Two joints of a hand-placed arm turn on the same vertical pin, so we need 400 a year. Datum is the underside of the upper member.

Above it, the member has a 20 mm reamed bore, and the pin may fill 20 mm of it. An M6 set screw enters from the side at 14 mm up and must lock the pin. Below, after a 1.5 mm bearing flange, comes a socket 31 mm deep. Its two plastic bushes, each 12 mm long at the socket's ends, have a bore of about 20.02 mm. Between them, 17 mm below datum, a 4.9 mm round brass pad presses on the pin for friction; it must also stop the arm being lifted out.

A 3.5 mm cable passes down through the joint and twists with it, up to 160 degrees each way. The worst bending is 70 N m. The pin is pushed in from above.

The cable makes it a hollow pin. I turn it from free-cutting steel and zinc-plate it. The outside is 19.96 mm, to run in the bushes, and the 14 mm bore gives a 3.5 mm cable room to bend and twist; its edges are chamfered so they don't cut it.

Full bending comes at the upper bush: 70,000 / 592 mm³ = 118 MPa, well under this steel's yield.

Two grooves, each 1 mm deep, do the holding. The one at 14 mm up is 6.2 mm wide for the M6 screw, which locks the pin without marking the running surface. The one at 17 mm down is 5.4 mm wide for the brass pad, so its sides keep the arm from lifting. There the wall is 2 mm and the bending about half, which gives 98 MPa.

The pin is 52.5 mm long and reaches the bottom of the socket. A long taper at its lower end finds the bushes.

The model, in build123d:

```python
"""Swivel pin. Hollow for the cable. The lock screw fixes it by the upper groove in the member whose underside is z = 0, and both go into the socket
from above."""

from math import acos, sin, tan
from build123d import *

SWIVEL_D = 20
SWIVEL_BORE = 14
SOCKET_L = 31
FLANGE_T = 1.5
PIN_GRIP = 20
LOCK_Z = 14
PIN_GROOVE = 1


def outline(points, plane=Plane.XY):
    """A face through corners (u, v), or (u, v, radius) where they are rounded."""
    corners, ends = [Vector(*p[:2]) for p in points], []
    for k, p in enumerate(corners):
        if radius := points[k][2] if len(points[k]) > 2 else 0:
            a, b = (corners[k - 1] - p).normalized(), (corners[(k + 1) % len(corners)] - p).normalized()
            half = acos(a.dot(b)) / 2
            ends.append((p + a * (radius / tan(half)), p + (a + b).normalized() * (radius / sin(half) - radius), p + b * (radius / tan(half))))
        else:
            ends.append((p,))
    edges = []
    for end, following in zip(ends, ends[1:] + ends[:1]):
        edges += [Edge.make_three_point_arc(*end)] if len(end) > 1 else []
        edges += [Edge.make_line(end[-1], following[0])] if (end[-1] - following[0]).length > 1e-6 else []
    face = Face(Wire(edges))
    return plane * (face if face.normal_at().Z > 0 else -face)


def spin(points):
    """Revolves a half section (r, z) about z."""
    revolve(outline(points, Plane.XZ), Axis.Z)


PIN_R, PIN_END, LOCK_W, PAD_W = SWIVEL_D / 2 - 0.02, -SOCKET_L - FLANGE_T, 6.2, 5.4
PIN_FLOOR = PIN_R - PIN_GROOVE
PIN_GROOVES = [p for z, w in ((-FLANGE_T - SOCKET_L / 2, PAD_W), (LOCK_Z, LOCK_W)) for p in ((PIN_R, z - w / 2), (PIN_FLOOR, z - w / 2), (PIN_FLOOR, z + w / 2), (PIN_R, z + w / 2))]
SWIVEL_PIN_HALF = [(SWIVEL_BORE / 2 + 0.5, PIN_END), (PIN_R - 1, PIN_END), (PIN_R, PIN_END + 2), *PIN_GROOVES, (PIN_R, PIN_GRIP - 0.6), (PIN_R - 0.6, PIN_GRIP),
                   (SWIVEL_BORE / 2 + 0.5, PIN_GRIP), (SWIVEL_BORE / 2, PIN_GRIP - 0.5), (SWIVEL_BORE / 2, PIN_END + 0.5)]

with BuildPart() as part:
    spin(SWIVEL_PIN_HALF)

result = part.part
```
